This is the left side member of a folding garden armchair, running from the front foot to the top of the back. Measured rearward and upward from the pivot of the crossing rear leg (8 mm pin), it meets: the floor, 228 mm below, with its toe at least 170 mm forward; a front stretcher at (-71, -123); a seat bolt's 13 × 20 mm threaded insert, entering from the inner face, at (125, 215); the lower back rail at (135, 289); an 8 mm arm bolt at (192, 412); and the crest rail's underside at (235, 678), tilted back 15 degrees.

Stretcher and back rail each bring two 10 × 40 mm dowels to the inner face. Two 18 mm stop rails are fixed to its front and rear edges, within 60 mm of the pivot, each with a 12 mm dowel and two 4 mm screws. The toe carries up to 785 N of the sitter's weight. It stands outdoors; 2,000 are needed a year, plus mirror images.

One board has to pass through all these points, so I rout it from 28 mm planed beech, with the grain along the overall run of the curve. Gentle bends of 1,250 to 1,400 mm radius join the foot, the middle and the raked top. Around the pivot both edges stay straight, so the stop rails seat flat.

The leg is 70 mm wide there. The stop rails' dowel holes go 28 mm in from the edge and leave 42 mm of solid wood. With 785 N on the toe, 162 mm ahead of that section, bending is 127 N m, or 15 MPa on the 42 mm alone. Above the seat the leg tapers to 26 mm at the crest, where one 12 mm dowel enters the end grain.

The insert hole is 22 mm deep and leaves 6 mm, so the outer face stays closed. Face edges are eased 2 mm, except at the crest joint.

The model, in CadQuery:

```python
"""Long leg left. Points are (rearward from the leg pivot, height above the floor); the pivot is 228 up."""

from math import cos, radians, sin, tan
import cadquery as cq


def polar(point, length, angle):
    return point[0] + length * cos(radians(angle)), point[1] + length * sin(radians(angle))


BOARD = 28  # planed thickness of legs, seat frame, arms and links
EASE = 2
DOWEL_HOLE = 12.1
DOWEL_DEPTH = 31
BAR_DOWEL_L = 40
BAR_DOWEL_HOLE = 10.1
BAR_DOWEL_PITCH = 20
BAR_DOWEL_DEPTH = BAR_DOWEL_L / 2 + 1
PIVOT_HOLE = 8.3
INSERT_HOLE = 11.5
INSERT_DEPTH = 22
PILOT = 2.8
STOP_PILOT_DEPTH = 29
SEAT_PIVOT = (125, 443)
LEG_TOP, LEG_TOP_W, RAKE = (235, 906), 26, 15
BACK_OPENING = 366
BACK_JOINT_X, BACK_JOINT_DROP = 4, 36  # its dowels lie behind the plane of the leg tops and below the slats
BACK_JOINT = polar(polar(LEG_TOP, -BACK_OPENING - BACK_JOINT_DROP, 90 - RAKE), BACK_JOINT_X, -RAKE)
LEG_PIVOT, LEG_W, LEG_ANGLE = (0, 228), 70, 61
TOE, HEEL, FOOT_CORNER = (-184, 0), (-96, 0), 2.5  # all four feet are cut to one floor
FRONT_BENDS, REAR_BENDS = ((-180, 1400), (305, 1300)), ((-160, 1400), (320, 1250))  # along the edge from the pivot, radius
LEG_GRAIN = 67  # the board's length lies at this angle
STRETCHER_AT, STRETCHER_ANGLE = (-71, 105), 59
SHORT_W, SHORT_ANGLE = 42, 42
STOP_SCREW_XS = (12, 38)
STOP_DOWEL_X, STOP_DOWEL_L, DOWEL_IN_STOP = 25, 40, 13  # a dowel between the screws takes the short leg's thrust
LEG_DOWEL_DEPTH = STOP_DOWEL_L - DOWEL_IN_STOP + 1
STOP_BEVEL = 15.5  # the land that bears flat on the short legs
CROSSING = radians(180 - SHORT_ANGLE - LEG_ANGLE)
STOP_BEVEL_DROP = STOP_BEVEL / tan(CROSSING)
STOP_START = SHORT_W / 2 / sin(CROSSING) - LEG_W / 2 / tan(CROSSING) - STOP_BEVEL_DROP
STOP_ANGLES = (LEG_ANGLE + 180, LEG_ANGLE)  # front, rear
ARM_PIVOT = (192, 640)


def dowel_pair(point, angle):
    return [polar(point, way * BAR_DOWEL_PITCH / 2, angle) for way in (-1, 1)]


def edge_plane(point, angle):
    """A workplane on the board's edge, x along the edge, facing into the wood."""
    return cq.Workplane(
        cq.Plane(
            origin=(*point, 0),
            xDir=(*polar((0, 0), 1, angle), 0),
            normal=(*polar((0, 0), 1, angle + 90), 0),
        )
    )


def rounded_outline(corners):
    points = [(x, y) for x, y, _ in corners]
    outline = cq.Sketch().polygon(points + points[:1])
    for x, y, radius in corners:
        if radius:
            outline = outline.reset().vertices(cq.selectors.NearestToPointSelector((x, y, 0))).fillet(radius)
    return outline.reset()


def long_leg_outline():
    edges = []
    for foot, bends, way in ((HEEL, REAR_BENDS, 1), (TOE, FRONT_BENDS, -1)):
        middle = polar(LEG_PIVOT, way * LEG_W / 2, LEG_ANGLE - 90)
        top = polar(LEG_TOP, way * LEG_TOP_W / 2, -RAKE)
        edges += [(*foot, FOOT_CORNER), *[(*polar(middle, along, LEG_ANGLE), radius) for along, radius in bends], (*top, 0)][::way]
    return rounded_outline(edges)


# drawn in the side view
underside = cq.Workplane("XY", origin=(0, 0, -BOARD / 2))
leg = underside.placeSketch(long_leg_outline()).extrude(BOARD)

# the edges of the board's two faces, but for those at the leg top
leg = (
    leg.faces("|Z")
    .edges()
    .filter(lambda e: (e.Center() - cq.Vector(*LEG_TOP, 0)).Length > BOARD / 2 + 1)
    .fillet(EASE)
)

bar_dowels = dowel_pair(STRETCHER_AT, STRETCHER_ANGLE) + dowel_pair(BACK_JOINT, 90 - RAKE)
leg = leg.cut(underside.pushPoints(bar_dowels).circle(BAR_DOWEL_HOLE / 2).extrude(BAR_DOWEL_DEPTH))
leg = leg.cut(underside.pushPoints([LEG_PIVOT, ARM_PIVOT]).circle(PIVOT_HOLE / 2).extrude(BOARD))
leg = leg.cut(underside.pushPoints([SEAT_PIVOT]).circle(INSERT_HOLE / 2).extrude(INSERT_DEPTH))

for angle in STOP_ANGLES:
    under_stop = edge_plane(polar(LEG_PIVOT, LEG_W / 2, angle - 90), angle)
    screws = [(STOP_START + x, 0) for x in STOP_SCREW_XS]
    leg = leg.cut(under_stop.pushPoints(screws).circle(PILOT / 2).extrude(STOP_PILOT_DEPTH))
    leg = leg.cut(under_stop.pushPoints([(STOP_START + STOP_DOWEL_X, 0)]).circle(DOWEL_HOLE / 2).extrude(LEG_DOWEL_DEPTH))

leg = leg.cut(edge_plane(LEG_TOP, 180 - RAKE).circle(DOWEL_HOLE / 2).extrude(DOWEL_DEPTH))

# laid along the board, with its origin at the leg pivot
result = leg.translate((-LEG_PIVOT[0], -LEG_PIVOT[1], 0)).rotate((0, 0, 0), (0, 0, 1), -LEG_GRAIN)
```
